- Body of a sealed harness plug. It carries a cavity block, a cross slider and a boot.
- Datum: block axis x = z = 0; y runs rearwards from the front face. Sizes in mm.
- Header: collar x -27.2 to 23.9, z ±14.35, key grooves at its left end; four 4 mm pegs at x -8 and 18, tips at z ±16; slots for locating posts.
- Block: 40.5 x 16.8, ends at y 20.3, pushes rearwards with 120 N and pulls forwards with 80 N. Two straps, 6 and 9 wide, have windows ending at y 29. Its ring seal needs a bore 1.6 outside the block at y 19.2 to 20.
- Slider plates: |z| 14.65 to 17.35, y 1.9 to 20.15, 25 travel, with latches at x -8.6 open and -33.6 shut; they pull forwards with 120 N.
- Bolt on the shut slider: tongue x 37.35 to 38.5, z ±4.3, tip at y 0.55. Its toe at x 33.9, y 17.9 to 19.3 must be lifted 0.8.
- -40 to +105 °C; 500,000 a year.

The header, block and slider all need accurate faces in one piece, so I mould it in PBT-GF30, which hardly swells. The front tool half cores the shroud and the rear half the boot collar. Two end slides form the slider channels and meet at x = 0. Most channel walls lean by 0.5 degrees from there, but the front ledge that takes the plates' 120 N has no draft, so the plates bear along it.

Peg notches are 4.6 mm wide, 0.3 mm clear each side. Two ribs fit the key grooves, and four posts the header's slots. The block bears on a 1.7 mm rear wall around the wire opening. A flared socket guides the seal's lip into its bore.

Two wedges catch the straps at y 28.8. The straps' slots are 6.3 and 9.3 mm wide, so the block can't go in reversed. At the right end a loop with a 1.3 mm outer bar takes the tongue, and a rib with its crest at x 34.7 lifts the toe by 0.8 mm. Both thick ends are cored out.

The model, in CadQuery:

```python
"""Outer housing."""

import cadquery as cq
from math import radians, sqrt, tan

LEAN = tan(radians(0.5))  # draft of all deep walls
EDGE = 0.5
BEVEL = 0.4
RUN, PLAY, SNAP_PLAY = 0.15, 0.1, 0.2  # clearance a side of the slider and of the small pieces, and behind a snap
LEFT, RIGHT, DEPTH, HALF = -35.5, 34.5, 22, 19
WAIST_X, WAIST_Z, WAIST_R = -32.5, 12, 1.5
MOUTH_X, MOUTH_Z, BAY_Z, FLOOR = (-27.5, 24.2), 14.5, 10, 20.3
KEY_X, KEY_Z, KEY_R = -26.3, (5.8, 9.1), 0.6
LEDGE, RAIL_Y, RAIL_Z, CEILING = 2.8, 1.75, 15.7, 17.5
NOTCH_X, NOTCH_W, NOTCH_Z, NOTCH_R = (-8, 18), 4.6, 16.6, 0.8
PILLAR_X, PILLAR_Y, END_X, END_Y = 31, 1.2, 32.9, 4.3
SCOOP_X, SCOOP_Y, SCOOP_R = (29.6, 32.5), (3.7, 18.5), 0.8
POST_X, POST_W, POST_Y, POST_Z = (-29.7, 32.2), 1.6, -2.4, (4.7, 9.6)
PLINTH_W, PLINTH_Y, PLINTH_Z = 2.2, -0.6, (4.4, 10.2)
WEB_W, WEB_Y, WEB_Z = 1.2, -1.6, 1
LOOP_X, LOOP_Y, LOOP_Z, LOOP_R, EYE_X, EYE_Z = 40.2, 3.5, 6.7, 2, (36.5, 38.9), 4.8
BEAM_X, BEAM_Z, BEAM_KNEE, CREST_X, CREST_Y = (29.9, 32.7), 1, 13.6, 34.7, (16.4, 19)
WINDOWS_X, WINDOW_Z, PORCH_X, PORCH_Y = [(-31, -28.7), (25.5, 31.1)], (11.3, 14.7), 33.2, 1
COLLAR_Z, COLLAR_ARC, COLLAR_END = 11.9, 56, 31.2
BARB_Y, BARB_H, RIB_PITCH, RIB_W, RIB_H, RIBS = (27.1, 28), 2.6, 4.3, 2.3, 0.5, 10
COLLAR_X, COLLAR_R, COLLAR_WALL = 21.95, 4, 1.6  # ends and wall of the boot collar
WINDOW_Y, HOLLOW_X, HOLLOW_Y, HOLLOW_Z = 19, -29.5, (1.5, FLOOR), (0.6, BAY_Z)  # coring of the ends
SOCKET_Y, SOCKET_WALL, SOCKET_FLARE = (17.6, 18.7), 1.5, 0.9  # seal socket and its lead-in
WIRES_X, WIRES_Z, WIRES_R = 19.3, 7.9, 4.2  # opening that passes the wires with their seals
BLOCK_Z = 8.4
SEAT_X = 20.25
SEAT_R = 2
STRAP_Y = (29, 31)
WEDGE_L = 2.3
WEDGE_H = 0.65
STRAPS = [(-1, 1.5, 3), (1, 2.5, 4.5)]  # side, half window, half width: unequal, so that the block enters one way round only
GLAND = 1.6  # from the seal seat to the socket, and to the bore of the counterpart's collar
SLIDER_AT = 60
STROKE = 25
LATCH_X = -68.6
LATCH_W, LATCH_H, LATCH_BACK = 2.4, 1.3, 0.75  # its bump is steeper on the side that holds the slider shut
LATCH_SLACK, LATCH_PRELOAD = 0.3, 0.4  # in its windows, open and shut


def both(half):
    return -half, half


def about(middle, width):
    return middle - width / 2, middle + width / 2


def mid(limits):
    return sum(limits) / 2


def across(y):
    """The plane square to the mating axis; a sketch's x and y are the piece's x and z."""
    return cq.Workplane("XZ", origin=(0, y, 0))


def box(x, y, z):
    return cq.Workplane("XY", origin=(mid(x), mid(y), mid(z))).box(*(abs(b - a) for a, b in (x, y, z)))


def outline(plane, points):
    return plane.polyline(points).close().val()


def prism(plane, points, span):
    """An outline extruded between two offsets of its plane."""
    sketch = cq.Workplane(plane).workplane(offset=min(span)).polyline(points).close()
    return sketch.extrude(abs(span[1] - span[0]))


def loft(*wires):
    """A solid with straight walls from outline to outline."""
    return cq.Workplane(obj=cq.Solid.makeLoft(list(wires), True))


def panel(x, y, z, r=0, grow=0):
    """A rectangle across the mating axis."""
    size = abs(x[1] - x[0]) + 2 * grow, abs(z[1] - z[0]) + 2 * grow
    wire = across(y).center(mid(x), mid(z)).rect(*size).val()
    return wire.fillet2D(r + grow, wire.Vertices()) if r else wire


def drafted(x, y, z, r=0, lean=LEAN):
    """A rectangle at y[0] that narrows by the draft on its way to y[1]."""
    return loft(panel(x, y[0], z, r), panel(x, y[1], z, r, -lean * abs(y[1] - y[0])))


def seat(y, grow=0):
    """The outline of the seal seat."""
    return panel(both(SEAT_X), y, both(BLOCK_Z), SEAT_R, grow)


def barrel(y, grow=0):
    """The outline of the boot collar."""
    # The corners are rounded about (x, z), whatever the growth
    r, reach = COLLAR_R + grow, COLLAR_ARC - COLLAR_R
    x = COLLAR_X - COLLAR_R
    rise = sqrt(reach**2 - x**2)
    z = rise - (COLLAR_ARC - COLLAR_Z)
    side, u, v = x + r, x + r * x / reach, z + r * rise / reach
    return (
        across(y)
        .moveTo(side, -z)
        .lineTo(side, z)
        .tangentArcPoint((u, v), relative=False)
        .tangentArcPoint((-u, v), relative=False)
        .tangentArcPoint((-side, z), relative=False)
        .lineTo(-side, -z)
        .tangentArcPoint((-u, -v), relative=False)
        .tangentArcPoint((u, -v), relative=False)
        .tangentArcPoint((side, -z), relative=False)
        .close()
        .val()
    )


def channel(end):
    """Half of the upper slider channel, from the middle to one end; the ledge that takes the cams' load has no draft."""
    def section(x):
        g = abs(x) * LEAN
        return outline(cq.Workplane("YZ", origin=(x, 0, 0)),
                       [(LEDGE, MOUTH_Z), (FLOOR + g, MOUTH_Z), (FLOOR + g, CEILING + g),
                        (RAIL_Y - g, CEILING + g), (RAIL_Y - g, RAIL_Z - g), (LEDGE, RAIL_Z - g)])

    return loft(section(0), section(end))


def boot_groove(end, height):
    """Half of the room between the rear wall and the collar's barb."""
    wall, flare = DEPTH - LEFT * LEAN, abs(end) * LEAN
    return prism("XY", [(0, wall), (end, wall - flare), (end, BARB_Y[0] + flare), (0, BARB_Y[0])], both(height))


def scoop():
    """The finger cut-out in the end of the upper wall."""
    front, back = ((SCOOP_X[1], y) for y in SCOOP_Y)
    return (
        cq.Workplane("XY", origin=(0, 0, CEILING))
        .moveTo(*front)
        .threePointArc((SCOOP_X[0], mid(SCOOP_Y)), back)
        .lineTo(LOOP_X, SCOOP_Y[1])
        .lineTo(LOOP_X, SCOOP_Y[0])
        .close()
        .extrude(HALF)
        .edges("|Z").edges("<X").fillet(SCOOP_R)
    )


def mouth(y):
    g = y * LEAN
    left, right = MOUTH_X[0] + g, MOUTH_X[1] - g
    upper = [(LOOP_X, BAY_Z - g), (right, BAY_Z - g), (right, MOUTH_Z), (left, MOUTH_Z),
             (left, KEY_Z[1] + g), (KEY_X + g, KEY_Z[1] + g), (KEY_X + g, KEY_Z[0] - g), (left, KEY_Z[0] - g)]
    return outline(across(y), upper + [(x, -z) for x, z in reversed(upper)])


rear, catch = BARB_Y[0], STRAP_Y[0] - SNAP_PLAY

# Shroud, with its waist, mouth, key ribs and peg notches
housing = prism("YZ", [(0, -HALF), (rear, rear * LEAN - HALF), (rear, HALF - rear * LEAN), (0, HALF)], (LEFT, RIGHT))
housing = housing.edges("not (|X or |Z)").fillet(EDGE)
housing = housing.cut(drafted((LEFT - WAIST_Z, WAIST_X), (0, rear), both(WAIST_Z), WAIST_R, lean=0))
housing = housing.cut(loft(mouth(0), mouth(FLOOR)))
long_edges = cq.selectors.BoxSelector((KEY_X, EDGE, -BAY_Z), (MOUTH_X[1], FLOOR - EDGE, BAY_Z))
housing = housing.edges(long_edges).fillet(KEY_R)
housing = housing.union(box((PILLAR_X, RIGHT), (0, PILLAR_Y), both(BAY_Z)))
for x in NOTCH_X:
    housing = housing.cut(drafted(about(x, NOTCH_W), (0, LEDGE), both(NOTCH_Z), NOTCH_R, lean=0))
housing = housing.faces("<Y").edges().chamfer(BEVEL)

# Boot collar with a ribbed barb
gaps = (
    cq.Workplane("XY", origin=(0, BARB_Y[1], 0))
    .rarray(RIB_PITCH, 1, RIBS - 1, 1)
    .box(RIB_PITCH - RIB_W, COLLAR_END - BARB_Y[1], 2 * HALF, centered=(True, False, True))
)
barb = loft(barrel(BARB_Y[1], BARB_H), barrel(COLLAR_END, RIB_H)).cut(gaps)
barb = barb.union(loft(*(barrel(y, BARB_H) for y in BARB_Y)))
housing = housing.union(barb)
for end in both(LOOP_X):
    housing = housing.cut(boot_groove(end, HALF))
housing = housing.union(loft(barrel(DEPTH), barrel(COLLAR_END)))
housing = housing.cut(loft(*(barrel(y, (y - FLOOR) * LEAN - COLLAR_WALL) for y in (DEPTH, COLLAR_END))))

# Seal socket, wire opening, and the slots and wedges for the inner housing's straps
housing = housing.union(loft(*(seat(y, GLAND + SOCKET_WALL) for y in (SOCKET_Y[0], FLOOR))))
housing = housing.cut(loft(seat(SOCKET_Y[0], GLAND + SOCKET_FLARE), seat(SOCKET_Y[1], GLAND), seat(FLOOR, GLAND)))
housing = housing.cut(drafted(both(WIRES_X), (FLOOR, DEPTH), both(WIRES_Z), WIRES_R, -LEAN))
wedge = [(EDGE, FLOOR), (PLAY, FLOOR), (0, catch - WEDGE_L), (-WEDGE_H, catch - EDGE), (-WEDGE_H, catch), (EDGE, catch)]
for side, window, width in STRAPS:
    housing = housing.cut(drafted((0, side * (SEAT_X + PLAY)), (FLOOR, DEPTH), both(width + RUN), 0, -LEAN))
    housing = housing.union(prism("XY", [(side * (SEAT_X + x), y) for x, y in wedge], both(window - SNAP_PLAY)))

# Slider channel, and the end that the slider stops against
housing = housing.cut(channel(LEFT)).cut(channel(RIGHT)).cut(scoop())
housing = housing.cut(
    prism("XY", [(END_X, END_Y), (RIGHT, END_Y), (RIGHT, FLOOR), (END_X, FLOOR - RIGHT + END_X)], (0, MOUTH_Z))
)

# Windows that the slider's latch clicks into, open and shut; the second keeps the slider pressed to its stop
for x, slack in ((SLIDER_AT + LATCH_X, LATCH_SLACK), (SLIDER_AT + LATCH_X - STROKE, -LATCH_PRELOAD * LATCH_BACK / LATCH_H)):
    (left, right), gap = about(x, LATCH_W), RUN + abs(x) * LEAN
    housing = housing.cut(
        box((left + gap - LATCH_SLACK, right - gap * LATCH_BACK / LATCH_H + slack), (FLOOR, rear), (MOUTH_Z, CEILING))
    )

# Coring of both ends
for x in WINDOWS_X:
    housing = housing.cut(drafted(x, (0, WINDOW_Y), WINDOW_Z))
housing = housing.cut(box((WINDOWS_X[1][0], PORCH_X), (0, PORCH_Y), WINDOW_Z))
housing = housing.cut(box((WAIST_X, HOLLOW_X), HOLLOW_Y, HOLLOW_Z))

# Locating posts
for x in POST_X:
    housing = (
        housing
        .union(box(about(x, POST_W), (POST_Y, 0), POST_Z))
        .union(box(about(x, PLINTH_W), (PLINTH_Y, 0), PLINTH_Z))
        .union(box(about(x, WEB_W), (WEB_Y, 0), (WEB_Z, POST_Z[0])))
        .union(box(about(x, WEB_W), (WEB_Y / 2, 0), (0, WEB_Z)))
    )

# Loop that the position lock enters, and the beam that releases that lock
loop = (
    box((PILLAR_X, LOOP_X), (0, LOOP_Y), both(LOOP_Z))
    .edges("|Y and >X").fillet(LOOP_R)
    .faces("<Y").edges("not <X").chamfer(BEVEL)
    .cut(drafted(EYE_X, (LOOP_Y, 0), both(EYE_Z), 0, -LEAN))
)
crest = [(BEAM_X[1], LOOP_Y), (BEAM_X[1], BEAM_KNEE), (CREST_X, CREST_Y[0]), (CREST_X, CREST_Y[1]), (END_X, FLOOR)]
beam = drafted((BEAM_X[0], CREST_X), (LOOP_Y, FLOOR), both(BEAM_Z), lean=-LEAN).intersect(
    prism("XY", [(0, LOOP_Y), *crest, (0, FLOOR)], both(HALF))
)
housing = housing.union(loop).union(beam)

# The upper half, mirrored
upper_half = housing.intersect(box(both(2 * LOOP_X), both(2 * LOOP_X), (0, 2 * HALF)))
result = upper_half.union(upper_half.mirror("XY"))
```
